- The hinged upright of a light swinging frame that props a table leaf.
- Datum: hinge pin axis, heights from the floor.
- Table leg: flat face 2.75 mm from the axis. Folded, the frame lies alongside fixed rails whose faces are 23.5 mm behind the axis.
- Two butt hinges, 50 mm long and 5.5 mm thick when closed, centred at 123 and 637 mm. Screws 3.5 x 20, 13 mm behind the axis, 17 mm above and below each centre.
- Frame rails, 18 mm thick, join the edge away from the hinges, centred 12.5 mm behind the axis. One is 55 mm high, centred at 690.5 mm, with two 8 x 40 dowels 32 mm apart. The other is 32 mm high, centred at 120 mm, with dowels 14 mm apart.
- Table top: underside at 722 mm; the frame must swing freely below it.
- The lower end must never touch a rug or the floor.
- Frame weight: about 8 N. Indoors; 800 a year.

Screws enter this upright from one edge and dowels from the other, so its width matters more than its strength. In 45 mm the two sets of holes just reach the same depth. They are kept apart by height, with at least 7 mm between centres. A narrower piece would run them alongside each other.

It is planed pine, 18 mm thick like the rails. That puts the hinge screws within 0.5 mm of the middle of its thickness.

A closed hinge is 5.5 mm thick. Two seats 3.5 mm deep take up most of that and leave a 2 mm gap to the table leg. They are 51 mm long and run right across the edge, so a cutter passes straight through.

The top ends at 718 mm, 4 mm under the table top. The lower end stops 80 mm above the floor, well clear of any rug, with 29 mm of wood left below the lowest dowel hole.

The part in CadQuery (millimetres):

```python
"""Gate stile. x and y start in the middle of its section, z at the floor; the hinge pin's axis is at x = 21.75, y = -12.5."""

import cadquery as cq

HEIGHT = 740
PANEL_T = 18  # thickness of the table top
UNDER = HEIGHT - PANEL_T
LEG_Y = 98
EASE = 1.5  # on the long edges of all planed stock
RAIL_T = 18
APRON_H = 55
STRETCHER_Z = 120
DOWEL_D = 8
DOWEL_L = 40
DOWEL_BORE, WIDE_PITCH, NARROW_PITCH = DOWEL_L / 2 + 1, 32, 14
STILE_W = 45
STILE_FOOT = 80
STILE_GAP = 2
GATE_SIDE_GAP = 2
GATE_DROP = 4
GATE_TOP = UNDER - GATE_DROP
GATE_RAIL_Z = GATE_TOP - APRON_H / 2  # upper rail
GATE_Y = LEG_Y + GATE_SIDE_GAP + RAIL_T / 2
HINGE_L = 50
PIN_ROOM = 60
GATE_HINGE = dict(knuckle=5.5, holes=((13, -17), (13, 17)))
GATE_HINGE_Z, PIN_PROUD = (123, UNDER - PIN_ROOM - HINGE_L / 2), 3.5
HINGE_SEAT_L, HINGE_SEAT_DEEP = HINGE_L + 1, GATE_HINGE["knuckle"] - STILE_GAP
GATE_PIN_Y = -GATE_Y - RAIL_T / 2 - PIN_PROUD
PILOT_D = 2.4
GATE_PILOT_DEEP, GATE_PILOT_MOUTH = 19.2, 5  # the mouth is eased, so that the screw's head bears on the plate alone
DRILL_POINT = 0.3  # length of a 118 degree point, in diameters
STILE_PILOTS = [(GATE_PIN_Y + GATE_Y + u, z + v) for z in GATE_HINGE_Z for u, v in GATE_HINGE["holes"]]
GATE_DOWELS = [z + s * pitch / 2 for z, pitch in ((STRETCHER_Z, NARROW_PITCH), (GATE_RAIL_Z, WIDE_PITCH)) for s in (-1, 1)]
DOWEL_DEEP = DOWEL_BORE + DRILL_POINT * DOWEL_D


def drilled(d, deep):
    """A blind hole from the origin up +z, deep to the drill's tip."""
    return (
        cq.Workplane("XZ")
        .polyline([(0, 0), (d / 2, 0), (d / 2, deep - DRILL_POINT * d), (0, deep)])
        .close()
        .revolve(360, (0, 0, 0), (0, 1, 0))
    )


def gate_pilot():
    return (
        cq.Workplane("XZ")
        .polyline([
            (0, 0),
            (GATE_PILOT_MOUTH / 2, 0),
            (PILOT_D / 2, (GATE_PILOT_MOUTH - PILOT_D) / 2),
            (PILOT_D / 2, GATE_PILOT_DEEP - DRILL_POINT * PILOT_D),
            (0, GATE_PILOT_DEEP),
        ])
        .close()
        .revolve(360, (0, 0, 0), (0, 1, 0))
    )


def dowel_holes(x, y, heights, inward):
    """A row of dowel holes, one over the other, in an upright face."""
    hole = drilled(DOWEL_D, DOWEL_DEEP).rotate((0, 0, 0), (0, 1, 0), inward * 90)
    return [hole.translate((x, y, z)) for z in heights]


def upright(width, foot, toward):
    """A gate upright from foot to the gate's top, bored in the edge that looks toward +x or -x."""
    bar = (
        cq.Workplane("XY", origin=(0, 0, foot))
        .rect(width, RAIL_T)
        .extrude(GATE_TOP - foot)
        .edges("|Z")
        .fillet(EASE)
    )
    for hole in dowel_holes(toward * width / 2, 0, GATE_DOWELS, -toward):
        bar = bar.cut(hole)
    return bar


stile = upright(STILE_W, STILE_FOOT, -1)

seat = cq.Workplane("XY").box(HINGE_SEAT_DEEP, RAIL_T, HINGE_SEAT_L)
for z in GATE_HINGE_Z:
    stile = stile.cut(seat.translate(((STILE_W - HINGE_SEAT_DEEP) / 2, 0, z)))

pilot = gate_pilot().rotate((0, 0, 0), (0, 1, 0), -90)
for y, z in STILE_PILOTS:
    stile = stile.cut(pilot.translate((STILE_W / 2 - HINGE_SEAT_DEEP, y, z)))

result = stile
```
